Four of our drone's six arms need a second support near the hub's edge. The arm is a carbon tube, 16 mm outside. It lies midway between two flat hub plates whose inner faces are 20 mm apart. Its root is held further in; your part holds it 92 mm from the hub's centre.

Both plates have 3.4 mm holes for M3 screws, 13 and 22 mm to one side of the tube's axis. The other side must stay free beyond 12 mm from the axis.

The part goes onto the tube sideways, by hand, before the upper plate closes the hub. Once the hub is closed the tube must not come out. Full thrust at the arm's end presses the tube up against your part with as much as 130 N. Dry outdoor use. We need 8 a year.

The tube has to snap in sideways and then stay, so I make a C-shaped clip and let the hub lock it. Eight a year in this shape means printing, and PA12 is tough enough for jaws that flex.

The bore is 16 mm and the mouth narrows to 14.8 mm, so each jaw gives way by 0.6 mm as the tube passes. A lead-in flare guides it. The clip is 20 mm high and fills the gap between the plates. Once the hub is closed, the plates back both jaws and the mouth can't open.

The clip is 8 mm wide. 130 N over 8 × 16 mm is 1 MPa, and the 2 mm of nylon above the tube only passes it on to the plate. Behind the bore the body is solid out to 26 mm and takes both screws, with 3.3 mm between the bore and the nearer hole and 2.3 mm beside each hole.

The part in build123d (millimetres):

```python
"""Arm clip."""

from build123d import *

M3_FREE = 3.4
TUBE_D = 16
HUB_GAP = 20
CLIP_W = 8
CLIP_BOLTS = (13, 22)
CLIP_MOUTH = 14.8
UP = (Align.CENTER, Align.CENTER, Align.MIN)


def outline(points, radius=0):
    """A polygon; its corners are sharp unless a radius is given."""
    turning = sum(a[0] * b[1] - a[1] * b[0] for a, b in zip(points, points[1:] + points[:1]))
    with BuildSketch() as shape:
        Polygon(*(points if turning > 0 else points[::-1]), align=None)
        if radius:
            fillet(shape.vertices(), radius)
    return shape.sketch


def peg(start, way, d, length, mode=Mode.ADD):
    with Locations(Plane(start, z_dir=way)):
        Cylinder(d / 2, length, align=UP, mode=mode)


def bore(start, way, d, length):
    peg(start, way, d, length, Mode.SUBTRACT)


with BuildPart() as clip:
    with BuildSketch(Plane.YZ):
        add(outline([(-6, -HUB_GAP / 2), (CLIP_BOLTS[1] + 4, -HUB_GAP / 2), (CLIP_BOLTS[1] + 4, HUB_GAP / 2), (-6, HUB_GAP / 2)]))
        Circle(TUBE_D / 2, mode=Mode.SUBTRACT)
        add(outline([(0, -CLIP_MOUTH / 2), (-3, -CLIP_MOUTH / 2), (-6, -8.5), (-12, -8.5), (-12, 8.5), (-6, 8.5), (-3, CLIP_MOUTH / 2), (0, CLIP_MOUTH / 2)]), mode=Mode.SUBTRACT)
    extrude(amount=CLIP_W / 2, both=True)
    for y in CLIP_BOLTS:
        bore((0, y, -HUB_GAP), (0, 0, 1), M3_FREE, 2 * HUB_GAP)

result = clip.part
```
